Round the barrel of a salad feed screw, two plates leave a narrow space that no brush can reach. This part closes it off. 24 a year.

All radii are from the barrel's axis:

- Lower plate: round edge at 173 mm, upper face at height 0.
- Upper plate: underside at height 45 mm, reaching well beyond the lower one.
- Barrel: outer radius 140 mm. It carries all the load between the plates.
- A switch nut under the upper plate comes in to 171.6 mm.
- The closure must be tight against wash water and salad juice, and smooth outside.
- Acid dressings, daily hosing.

With the barrel carrying the load, this is only a wall, but it must be tight and stand acid. A strip of 2 mm 316 is cut by laser, rolled to 336 mm outside diameter and welded along one seam. A gap of 0.5 mm is left there for the weld to fill.

The diameter sits between two limits. Its outer radius of 168 mm leaves a 5 mm ledge on the lower plate, enough for a weld from outside, and clears the switch nut by 3.6 mm. Inside, 26 mm remain to the barrel.

The strip is 45 mm high, so both edges touch their plates and can be welded all round. A thick turned ring would waste most of its bar. The smooth round face has no fold or screw to hold salad.

The model, in CadQuery:

```python
"""Pot skirt."""

import cadquery as cq

SHEET = 2
SEAM = 0.5
FEED_Z = 1420
FEED_H = 80
POT_Z, POT_FLOOR = FEED_Z + FEED_H, 15
NECK = 336
STACK_Z = 1560

skirt = (
    cq.Workplane("XY")
    .circle(NECK / 2)
    .circle(NECK / 2 - SHEET)
    .extrude(STACK_Z - POT_Z - POT_FLOOR)
)
seam = (
    cq.Workplane("XY")
    .box(NECK, SEAM, NECK, centered=(False, True, False))
    .translate((-NECK, 0, 0))
)

result = skirt.cut(seam)
```
